The lower half of a small robot's helmet turns 45° each way on a servo's 18 mm disc horn and carries the radio; 20 are needed a year. From the horn's face, with y back and z up, it is fixed by two 1.7 mm screws from below at x = ±6.5, with the horn's centre screw within reach, and its rim meets a dome of 24 mm radius centred at y = 5.5, z = 11.5. It holds a receiver of 24 x 22 x 10 mm with plugs on its right, two 5 mm LEDs looking forward at x = ±5.75, z = -3.6, and a toggle switch, 8.1 x 5.1 mm with an M5 bush, facing back at y = 26, z = 6.3. The battery holder's top lies at z = -9 behind y = 7; flat servo leads cross it and enter from below, with a separate supply pair, two twisted 0.9 mm cores, that must not be tugged. The LEDs' wires come down from a board over the receiver. Round the dome's centre, a 1.7 mm screw on each side, 84° from straight ahead at z = 9.5, holds visor, bowl and dome together, and an aerial leaves on each side at 59°, z = 11. A collar is glued round the back, from z = -4 up.

So many seats in one thin skin ask for sintered nylon, printed upright so that the rim stays round. The wall is 1.2 mm measured level; square to the skin it thins to about 0.9 mm low at the back, where it leans most, which sintering can still print. A 1.5 mm floor rests on the horn.

Two blocks rise to 4 mm. They give the horn's screws depth and make a level bed for the receiver, with the centre screw's hole between them. The skirt ends at z = -8.3, 0.7 mm over the battery holder. Behind y = 11 it is cut up to z = -4.2, so the leads pass beneath as the head turns.

The servo leads rise through a slot, 18 x 5.5 mm, on the plugs' side. The supply pair has its own grommet hole and is then pressed between two jaws 0.7 mm apart, one core above the other. Each core is squeezed by 0.2 mm, and together they stand about 1.8 mm high in a slot 2.5 mm deep, clear of the receiver. A slot of 1.6 mm, for the cores side by side, wouldn't hold them: they measure 1.8 mm, but at this depth one core rides up 0.6 mm and both lie loose. Sintering can miss the slot's width by as much as the squeeze, so before the receiver goes in, each pair is tried with a tug by hand, and one that slips is fixed with hot-melt glue in the slot. Short tubes of 5.3 mm bore seat the LEDs. The switch sits against a thick boss, between two cheeks that stop its body from turning.

The part in build123d (millimetres):

```python
"""Helmet bowl."""

from build123d import *

HORN_SCREW_R = 6.5
TOGGLE = (8.1, 5.1, 7)
TOGGLE_BUSH = 5
WALL = 1.2
PILOT = 1.4
FINE_CLEAR = 1.9
PRINT_PLAY = 0.2
GLUE_GAP = 0.15
TAPE_PAD = (20, 16)
HORN_ACCESS = 4
GROMMET_SEAT = 3.4
DOME_R = 24
DOME_AT = (0, 5.5, 11.5)
BOWL_ROWS = [(-8.3, 1.5, 17.5), (-4, 2.8, 19.3), (1, 4.2, 21.8), (6, 5.2, 23.4), (DOME_AT[2], DOME_AT[1], DOME_R)]
BOWL_FLOOR, BOWL_SHELF, BOWL_ARCH = 1.5, 4, 11
BOWL_BLOCKS, SMALL_RECEIVER_AT = [(-12, -4.4), (4.4, 8.7)], (-5, 4)
SMALL_EYE_PITCH, SMALL_EYE_Z, SMALL_EYE_SEAT, SMALL_EYE_D = 11.5, -3.6, -10, 5
VISOR_SCREW = (84, -2)
AERIAL_HOLE = (59, -0.5)
AERIAL_NOTCH_D = 1.8
COLLAR_ROOT = -4
LEAD_SLOT, EYE_WIRE_HOLE, SUPPLY_HOLE = (15.2, 2, 5.5, 18), (-12.5, -9.2), (-14.5, 3)  # the slot is x, y, width, length
SUPPLY_GRIP, GRIP_SLOT, GRIP_LENGTH = 11, 0.7, 3  # the supply pair is pressed into a slot, one core above the other, this far back
SMALL_SWITCH = (0, 26, 6.3)
SWITCH_PANEL = 3.5
SWITCH_BOSS_D = 8.4
SWITCH_CHEEK = 4


def bore(d, start, end):
    """A plain cylinder between two points."""
    way = Vector(end) - Vector(start)
    return Solid.make_cylinder(d / 2, way.length, Plane(start, z_dir=way))


def slab(x0, x1, y0, y1, z0, z1):
    return Solid.make_box(x1 - x0, y1 - y0, z1 - z0, Plane((x0, y0, z0)))


def bowl_body(wall=0):
    """The helmet's lower half, or with wall the room inside it."""
    return Solid.make_loft([Wire.make_circle(r - wall, Plane((0, y, z), x_dir=(0, -1, 0), z_dir=(0, 0, 1))) for z, y, r in BOWL_ROWS])


def on_dome(side, hole, radius):
    """A place on the helmet's left (-1) or right (1), with z pointing outward."""
    return Pos(*DOME_AT) * Rot(0, 0, side * hole[0]) * Pos(0, -radius, hole[1]) * Rot(90, 0, 0)


def through_dome(d, hole, inner=DOME_R - 6, outer=DOME_R + 6):
    """Two like cylinders, one on each side."""
    return [bore(d, on_dome(side, hole, inner).position, on_dome(side, hole, outer).position) for side in (-1, 1)]


across = 2 * DOME_R
with BuildPart() as part:
    add(bowl_body())
    add(bowl_body(WALL), mode=Mode.SUBTRACT)
    # Floor on the horn, two blocks that take the horn's screws and carry the receiver, and the ways for the leads
    add(bowl_body(WALL / 2) & slab(-across, across, -across, across, 0, BOWL_FLOOR))
    with BuildSketch(Plane.XY.offset(BOWL_FLOOR)):
        for left, right in BOWL_BLOCKS:
            with Locations(((left + right) / 2, SMALL_RECEIVER_AT[1])):
                Rectangle(right - left, TAPE_PAD[1])
    extrude(amount=BOWL_SHELF - BOWL_FLOOR)
    with BuildSketch():
        with Locations((0, 0), EYE_WIRE_HOLE):
            Circle(HORN_ACCESS / 2)
        with Locations(SUPPLY_HOLE):
            Circle(GROMMET_SEAT / 2)
        with GridLocations(2 * HORN_SCREW_R, 0, 2, 1):
            Circle(PILOT / 2)
        with Locations(LEAD_SLOT[:2]):
            SlotOverall(LEAD_SLOT[3], LEAD_SLOT[2], rotation=90)
    extrude(amount=BOWL_SHELF, mode=Mode.SUBTRACT)
    add(slab(-across, across, BOWL_ARCH, across, -across, COLLAR_ROOT - PRINT_PLAY), mode=Mode.SUBTRACT)
    # Two jaws grip the supply pair
    with BuildSketch(Plane.XY.offset(BOWL_FLOOR)):
        with Locations((SUPPLY_HOLE[0], SUPPLY_GRIP)), GridLocations(GRIP_SLOT + 2 * WALL, 0, 2, 1):
            Rectangle(2 * WALL, GRIP_LENGTH)
    extrude(amount=BOWL_SHELF - BOWL_FLOOR)
    # Eye sockets for 5 mm LEDs
    for x in (-SMALL_EYE_PITCH / 2, SMALL_EYE_PITCH / 2):
        seat, ahead = (x, SMALL_EYE_SEAT, SMALL_EYE_Z), (x, -DOME_R, SMALL_EYE_Z)
        add(bore(SMALL_EYE_D + 2 * (GLUE_GAP + WALL), seat, ahead) & bowl_body(WALL / 3))
        add(bore(SMALL_EYE_D + 2 * GLUE_GAP, seat, ahead), mode=Mode.SUBTRACT)
    # Boss for the switch, and two cheeks that keep its body upright
    panel, cheeks = Plane(SMALL_SWITCH, x_dir=(0, 0, 1), z_dir=(0, 1, 0)), TOGGLE[1] / 2 + PRINT_PLAY + WALL
    add(slab(-cheeks, cheeks, SMALL_SWITCH[1] - SWITCH_CHEEK, SMALL_SWITCH[1] + WALL, BOWL_FLOOR / 2, SMALL_SWITCH[2]) & bowl_body(WALL / 3))
    with BuildSketch(panel):
        RectangleRounded(TOGGLE[0] + 2, SWITCH_BOSS_D, 3)
    extrude(amount=SWITCH_PANEL)
    with BuildSketch(panel):
        Rectangle(TOGGLE[0] + 2 * PRINT_PLAY, TOGGLE[1] + 2 * PRINT_PLAY)
    extrude(amount=-TOGGLE[2], mode=Mode.SUBTRACT)
    with Locations(panel):
        Hole(TOGGLE_BUSH / 2 + PRINT_PLAY, SWITCH_PANEL)
    add(through_dome(FINE_CLEAR, VISOR_SCREW) + through_dome(AERIAL_NOTCH_D, AERIAL_HOLE), mode=Mode.SUBTRACT)

result = part.part
```
